If a tug's latch motor fails, someone opens the tow hook by hand with this part. It is fitted last, from outside the covers, to the end of the hook's 20 × 20 mm steel tail, which has an M10 thread 18 mm deep along its length. It also ends the hook's swing: at full opening, a fixed round spacer of 14 mm diameter stands across it, 33 mm out from the tail's end, with its axis 15 mm beside the handle's axis. Expect a hand to pull sideways with 200 N near the outer end. It is used indoors, and 200 are made a year.

The stop sets the main diameter. The spacer's surface is 15 - 7 = 8 mm from the handle's axis, so the grip is 16 mm thick where they meet. The rest follows from a round bar, so I turn it from C45 in one piece with its thread, and blacken it.

The grip runs 41 mm out from the tail. The spacer reaches 40 mm out, which leaves 1 mm before the end swells to 20 mm to keep fingers from slipping off. The swollen end is 15 mm long, so a hand pulls about 48 mm from the tail.

The thread's relief, 7.7 mm in diameter, is the weakest section. Taken alone it sees 200 × 51.5 / 44.8 = 230 MPa, which C45 bears. In use the 16 mm shoulder, tightened against the tail, takes much of that. The stud is 15 mm long and so doesn't reach the bottom of the hole.

If the handle were round all over, no spanner could tighten that shoulder, and the thread could work loose as the grip knocks against the spacer. So I mill two flats on the swollen end before blackening, 17 mm apart and 10 mm long, and the stud goes in with thread locker. The first 5 mm of the swell stay round, to hold the fingers.

The part in build123d (millimetres):

```python
"""Release handle. Its stud goes in with thread locker."""

import math
from collections import namedtuple
from build123d import *

HOOD_T = 3.3
SPINE_GAP = 56
CAGE_H = 107
CAGE_POST_D = 8
PLATE = 8
SIDE_T = 10
CHASSIS_IN = 190
BULKHEAD_T = 12
FRICTION_T = 1
DOOR_PIN_L = 32
DOOR_PIN_HEAD = (10.5, 3)
ROCKER_GAP = 112
ROCKER_SHIM = 1.5
ROCKER_SLEEVE = ROCKER_GAP - 2 * ROCKER_SHIM - 3.6
ROCKER_GRIP = ROCKER_GAP + 2 * BULKHEAD_T + 2 * ROCKER_SHIM
PIN_HEAD = (28, 5)
DRIVE_D = 106
W_HOUSING = 66
W_STACK = 75.5
W_SHIELD = 108
W_REAR_BEARING = 60.6
W_BEARINGS, W_HUB, W_SEAL, W_WEB, W_CAP = (202, 230), 246, 253, 274, 288
SPACER_L = W_BEARINGS[1] - W_BEARINGS[0] - 16
MOTOR_PILOT = 70
FLANGE_D = 150
FLANGE_PILOT = 108
WHEEL_PILOT = 60
FLANGE_T = 10
END_WASHER_D = 34
END_WASHER_T = 5
FUNNEL_T, FUNNEL_GAP = 6, 36
LINK = 35
ROD_D = 29.96
EYE_D = 30
LINK_SPAN = 2 * LINK * math.cos(math.radians(45))
CELL_X = 354
ROD_X = CELL_X + LINK_SPAN
GUIDE_X = 429
GUIDE_L = 72
DRAW = 4
BLOCK_X = GUIDE_X + GUIDE_L + DRAW
BLOCK_L = 22
JAW_PIN_D = 15.94
JAW_UNDER = 11
JAW_FLOAT = 0.2
HORN_D = 14
HANDLE_D = 16
BOSS_H = 21


def outline(corners, holes=(), windows=()):
    """A sketch from corners (x, y[, radius]), less holes (d, places) and windows (x, y, width, height, radius)."""
    with BuildSketch() as sketch:
        flat = [p[:2] for p in corners]
        turns_left = sum(a[0] * b[1] - a[1] * b[0] for a, b in zip(flat, flat[1:] + flat[:1])) > 0
        Polygon(*(flat if turns_left else flat[::-1]), align=None)
        for x, y, radius in (p for p in corners if len(p) == 3):
            fillet(sketch.vertices().sort_by_distance((x, y, 0))[0], radius)
        for d, places in holes:
            with Locations(*places):
                Circle(d / 2, mode=Mode.SUBTRACT)
        for x, y, width, height, radius in windows:
            with Locations((x, y)):
                RectangleRounded(width, height, radius, mode=Mode.SUBTRACT)
    return sketch.sketch


def rectangle(x0, y0, x1, y1, *radius):
    return [(x0, y0, *radius), (x1, y0, *radius), (x1, y1, *radius), (x0, y1, *radius)]


def steps(start, *lands, edge=0.5, inside=False):
    """The (diameter, z) points of a stepped shaft or bore from lands (diameter, end), each free corner chamfered."""
    way, points = (-1 if inside else 1), []
    for k, (d, end) in enumerate(lands):
        shoulders = [max(0, way * (d - lands[n][0]) / 2) if 0 <= n < len(lands) else edge for n in (k - 1, k + 1)]
        cuts = [high if high < edge + 0.1 else edge for high in shoulders]
        points += [(d - 2 * way * cuts[0], start), (d, start + cuts[0]), (d, end - cuts[1]), (d - 2 * way * cuts[1], end)]
        start = end
    return [p for k, p in enumerate(points) if k == 0 or math.dist(p, points[k - 1]) > 1e-6]


def bore(start, *lands, edge=0.5):
    return steps(start, *lands, edge=edge, inside=True)


def turn(outer, inner=None):
    """Revolves an outer and an inner profile about z."""
    inner = inner or [(0, outer[0][1]), (0, outer[-1][1])]
    revolve(Plane.XZ * outline([(d / 2, *rest) for d, *rest in outer + inner[::-1]]), Axis.Z)


TURNED = {
    "bearing_housing": (steps(0, (FLANGE_PILOT - 0.5, SIDE_T), (FLANGE_D, SIDE_T + FLANGE_T), (78, W_SEAL + 7 - CHASSIS_IN), edge=1), bore(0, (68, 4), (55, W_BEARINGS[0] - CHASSIS_IN), (62, W_SEAL + 7 - CHASSIS_IN))),  # 6206, H7
    "wheel_shaft": (steps(167, (29.98, 196), (36, W_BEARINGS[0]), (30.01, W_HUB - 1), (24.98, W_CAP - 6)), None),  # 6206, k6
    "inner_spacer": (steps(0, (36, SPACER_L), edge=0.3), bore(0, (30.2, SPACER_L), edge=0.3)),
    "outer_spacer": (steps(0, (61.8, SPACER_L), edge=0.3), bore(0, (55, SPACER_L), edge=0.3)),
    "hub": (steps(0, (40, 16), (124, W_WEB - W_HUB), (WHEEL_PILOT - 0.1, W_CAP - W_HUB), edge=1), bore(0, (25, W_CAP - W_HUB))),
    "end_washer": (steps(-4.5, (24.8, 0), (END_WASHER_D, END_WASHER_T)), [(11, -4.5), (11, END_WASHER_T - 5.7), (22.4, END_WASHER_T)]),  # ISO 10642 M10
    "rotor_shaft": (steps(9, (7.97, 30), (13.98, 60), (15.01, W_REAR_BEARING + 9), (19, 73.5), (50.94, 100.5), (54, 102.5), (25, 106), (20.01, 119), (18.98, 143)), None),
    "front_shield": (steps(-2, (77.95, 0), (DRIVE_D, 12), (MOTOR_PILOT - 0.05, 15)), bore(-2, (42, 10), (36, 15))),  # 6004, H7
    "motor_housing": (steps(0, (DRIVE_D, W_SHIELD - W_HOUSING)), bore(0, (85.05, W_STACK + 23 - W_HOUSING), (82, 39), (78, W_SHIELD - W_HOUSING))),
    "rear_shield": (steps(0, (DRIVE_D, 10), (85, 12), (40, 14)), bore(0, (26, 3), (32, 14))),  # 6002, H7
    "rocker_sleeve": (steps(-ROCKER_SLEEVE / 2, (34, ROCKER_SLEEVE / 2)), bore(-ROCKER_SLEEVE / 2, (23, ROCKER_SLEEVE / 2))),
    "rocker_pin": (steps(-ROCKER_GRIP - 5, (19.95, 0), PIN_HEAD, edge=1), None),
    "door_pin": ([(6.97, -DOOR_PIN_L), (7.97, 0.5 - DOOR_PIN_L), (7.97, -PLATE - FRICTION_T), (8.03, -PLATE), (8.03, 0), *steps(0, DOOR_PIN_HEAD, edge=0.2)], None),
    "hitch_rod": (steps(-12.5, (EYE_D, 18), (44, GUIDE_X - DRAW - ROD_X), (ROD_D, BLOCK_X - ROD_X), (19.97, BLOCK_X + BLOCK_L - 0.5 - ROD_X)), None),
    "cell_shaft": (steps(-12.5, (EYE_D, 18.5), (12, 43.5), edge=1), None),
    "jaw_pin": (steps(0, (11.94, FUNNEL_T), (JAW_PIN_D, FUNNEL_T + FUNNEL_GAP), (11.94, 2 * FUNNEL_T + FUNNEL_GAP)), None),
    "jaw_bush": (steps(JAW_FLOAT, (30, JAW_UNDER), (22.04, FUNNEL_GAP - JAW_FLOAT)), bore(JAW_FLOAT, (16, FUNNEL_GAP - JAW_FLOAT))),
    "funnel_spacer": (steps(0, (HORN_D, FUNNEL_GAP)), [(8.5, 0), (8.5, FUNNEL_GAP)]),
    "release_handle": (steps(-15, (10, 0), (HANDLE_D, 41), (20, 56), edge=1), None),
    "spine_post": ([(11, -HOOD_T), (12, 0.5 - HOOD_T), (12, 0), (30, 0), (30, 8), (18, 22), (18, SPINE_GAP - 0.5), (17, SPINE_GAP)], [(6.6, -HOOD_T), (6.6, SPINE_GAP)]),
    "plunger_boss": (steps(0, (26, BOSS_H)), None),
    "cage_post": (steps(0, (CAGE_POST_D, CAGE_H)), None),
}
Groove = namedtuple("Groove", "d z width")
HANDLE_RELIEF = Groove(7.7, -3, 3)  # DIN 76
HANDLE_FLATS = (17, 10)  # for a spanner: the distance across them, and their length from the outer end
name = "release_handle"
groove = HANDLE_RELIEF

with BuildPart() as pin:
    turn(*TURNED[name])
    revolve(Plane.XZ * outline(rectangle(groove.d / 2, groove.z, groove.d, groove.z + groove.width)), Axis.Z, mode=Mode.SUBTRACT)
    across, length = HANDLE_FLATS
    tip = TURNED[name][0][-1][1]
    with Locations(*[(0, s * (across / 2 + 5), tip) for s in (-1, 1)]):
        Box(20, 10, 2 * length, mode=Mode.SUBTRACT)  # half of its height lies beyond the tip

result = pin.part
```
